A nylon wheel is clamped on its metal hub by one M4 × 12 socket screw, and this part goes under the screw's head. Measure inward from the wheel's outer face. The nylon has a recess 13.8 mm across and 1 mm deep, then a 12 mm bore. The hub's flat end, with the M4 thread in its centre, lies 5.7 mm in.

Tightening should squeeze the nylon by 0.2 mm and then stop dead on the hub, so that the joint can't loosen as the nylon creeps. The screw's head is 7 mm across and 4 mm high; it may stand out by 1 mm at most. Allow for 1.2 kN of screw force. The wheel gets knocked about indoors. Yearly need: 6,000.

The stop sets the length. At 5.5 mm overall the part ends 0.2 mm short of the hub when its rim first touches the nylon; the screw closes that gap and then clamps metal on metal.

A rim 13.5 mm across and 1 mm thick fills the recess and lies flush with the wheel. Below it the body is 11.8 mm across, an easy fit in the bore.

The screw's head sits in a cup 10 mm wide and 3.4 mm deep, so only 0.6 mm shows. This leaves a 2.1 mm floor with a 4.5 mm hole. Under the head the floor sees 1,200 / 22.6 mm² = 53 MPa, well below the yield of 6061-T6.

Every surface is round about one axis and can be reached from the outer face or the side, so the part is turned complete from bar in one chucking and then tumbled.

The part in build123d (millimetres):

```python
"""Counter piece. The cup under the axial screw, its outer face on z = 0."""

from build123d import *

EDGE, SMALL_EDGE = 0.3, 0.2  # lead-in chamfers
WHEEL_BORE = 12
BORE_PLAY = 0.1
RECESS_DEPTH = 1
HUB_D = 13.5
COUNTER_L, COUNTER_BORE, COUNTER_DEPTH, M4_CLEAR = 5.5, 10, 3.4, 4.5


def turned(points):
    """A body of revolution about z through (radius, z) corners."""
    with BuildPart() as body:
        with BuildSketch(Plane.XZ):
            Polygon(*points, align=None)
        revolve(axis=Axis.Z)
    return body.part


def counter_profile():
    """Rim and body, from the outer face."""
    body, rim = (WHEEL_BORE - 2 * BORE_PLAY) / 2, HUB_D / 2
    return [(rim - SMALL_EDGE, 0), (rim, -SMALL_EDGE), (rim, -RECESS_DEPTH), (body, -RECESS_DEPTH), (body, EDGE - COUNTER_L), (body - EDGE, -COUNTER_L)]


blank = turned([(0, 0), *counter_profile(), (0, -COUNTER_L)])
with BuildPart() as cup:
    add(blank)
    CounterBoreHole(M4_CLEAR / 2, COUNTER_BORE / 2, COUNTER_DEPTH)

result = cup.part
```
